Design the output gear of the drive that flaps a robot's fin. Each robot has two such drives, so we need twenty gears a year.

Distances run along the shaft from the rear bearing's face. The shaft is 12 mm with a 4 × 4 × 12 mm key. The bearing's inner ring is 19.2 mm across. A retaining plate with a 24.5 mm bore covers the outer ring up to 1.7 mm, and its screw heads, at 17 mm radius, reach 3.4 mm. A circlip sits at 13.6 mm.

The pinion has 18 teeth of module 1 at 20°, lies 27 mm from the shaft's axis and spans 4 to 14 mm. The greased room round the gear has a radius of 20.3 mm.

The gear turns ±45° at up to 60 rpm, with 4.3 N m lasting and 14 N m at peak, reversing at every stroke.

A 27 mm centre distance and 18 pinion teeth of module 1 leave 36 teeth here. The tip circle is 38 mm, which clears the room by 1.3 mm.

At peak the teeth carry 14/0.018 = 778 N. Over a 9 mm face that bends them with about 778/(9 × 1 × 0.38) = 230 MPa. The load reverses at every stroke, so I use 16MnCr5, hobbed and then case-hardened for wear. The teeth are thinned by 0.08 mm for backlash.

A 4.5 mm hub carries the toothed part clear of the retainer's screw heads by about 1 mm. The hub's face is only 18.5 mm across, so it presses on the bearing's inner ring and nothing else. With 13.5 mm overall, the gear just fits under the circlip.

The bore is ground after hardening, and the broached keyway reaches 7.8 mm from the axis.

The part in build123d (millimetres):

```python
"""Flap gear."""

from functools import cache
from math import acos, cos, degrees, pi, radians, sin, tan
from typing import NamedTuple
from build123d import *

SIDES = (1, -1)  # the two flanks of a tooth
UP = (0, 0, 1)
ON_FLOOR = (Align.CENTER, Align.CENTER, Align.MIN)


class Key(NamedTuple):
    d: float
    middle: float
    length: float
    width: float
    depth: float
    hub_depth: float

    @property
    def keyway(self):
        """In the hub: its width, and its reach from the axis."""
        return self.width, self.d / 2 + self.hub_depth


def polar(r, angle):
    return r * cos(radians(angle)), r * sin(radians(angle))


MODULE = 1
GEAR_TEETH = 36
BACKLASH = 0.08
GEAR_SEAT_D = 12
GEAR_HUB = 4.5
GEAR_W = 9
GEAR_KEY = Key(GEAR_SEAT_D, 48.3, 12, 4, 2.5, 1.8)  # 48.3 counts from 41.5 ahead of the bearing's face, so the key's middle lies 6.8 behind that face


def shape(points, radius=0.0):
    """A polygon, whichever way round its points run, with rounded corners if a radius is given."""
    area = sum(a[0] * b[1] - a[1] * b[0] for a, b in zip(points, points[1:] + points[:1]))
    with BuildSketch(mode=Mode.PRIVATE) as s:
        Polygon(*(points if area > 0 else points[::-1]), align=None)
        if radius:
            fillet(s.vertices(), radius)
    return s.sketch


def half_section(points):
    """The section of a turned piece, from (diameter, z) points."""
    return Plane.XZ * shape([(d / 2, z) for d, z in points])


def span(x, y, z, mode=Mode.ADD):
    """A block between two values on each axis."""
    with Locations((min(x), min(y), min(z))):
        Box(abs(x[1] - x[0]), abs(y[1] - y[0]), abs(z[1] - z[0]), align=Align.MIN, mode=mode)


def rod(at, way, d, length, mode=Mode.ADD):
    with Locations(Plane(at, z_dir=way)):
        Cylinder(d / 2, length, align=ON_FLOOR, mode=mode)


def teeth(count):
    """Involute teeth, 20 degrees, with the first one on +x."""
    pitch_r = MODULE * count / 2
    base, tip, root = pitch_r * cos(radians(20)), pitch_r + MODULE, pitch_r - 1.25 * MODULE
    involute = lambda r: tan(acos(min(base / r, 1))) - acos(min(base / r, 1))
    half = lambda r: degrees((pi * MODULE / 2 - BACKLASH) / (2 * pitch_r) + involute(pitch_r) - involute(r))
    start = max(base, root)
    radii = [start + (tip - start) * k / 4 for k in range(5)]
    with BuildSketch(mode=Mode.PRIVATE) as s:
        with BuildLine():
            for k in range(count):
                a, step = 360 * k / count, 360 / count
                for t in SIDES:
                    Spline(*[polar(r, a + t * half(r)) for r in radii])
                    if start > root:
                        Line(polar(root, a + t * half(start)), polar(start, a + t * half(start)))
                ThreePointArc(polar(tip, a - half(tip)), polar(tip, a), polar(tip, a + half(tip)))
                ThreePointArc(polar(root, a + half(start)), polar(root, a + step / 2), polar(root, a + step - half(start)))
        make_face()
    return s.sketch


GEAR_KEYWAY = GEAR_KEY.keyway
GEAR_HUB_OUTSIDE = [(18.5, 0), (18.5, 0.8), (20, 1.4), (20, GEAR_HUB - 0.8), (21.6, GEAR_HUB)]


@cache
def make_gear():
    with BuildPart() as p:
        extrude(Plane.XY.offset(GEAR_HUB) * teeth(GEAR_TEETH), amount=GEAR_W)
        revolve(half_section([(0, 0), *GEAR_HUB_OUTSIDE, (0, GEAR_HUB)]), Axis.Z)
        rod((0, 0, 0), UP, GEAR_SEAT_D + 0.02, GEAR_HUB + GEAR_W, Mode.SUBTRACT)
        Cone(GEAR_SEAT_D / 2 + 0.4, GEAR_SEAT_D / 2, 0.4, align=ON_FLOOR, mode=Mode.SUBTRACT)
        span((0, GEAR_KEYWAY[1]), (-GEAR_KEYWAY[0] / 2, GEAR_KEYWAY[0] / 2), (0, GEAR_HUB + GEAR_W), Mode.SUBTRACT)
    return p.part


result = make_gear()
```
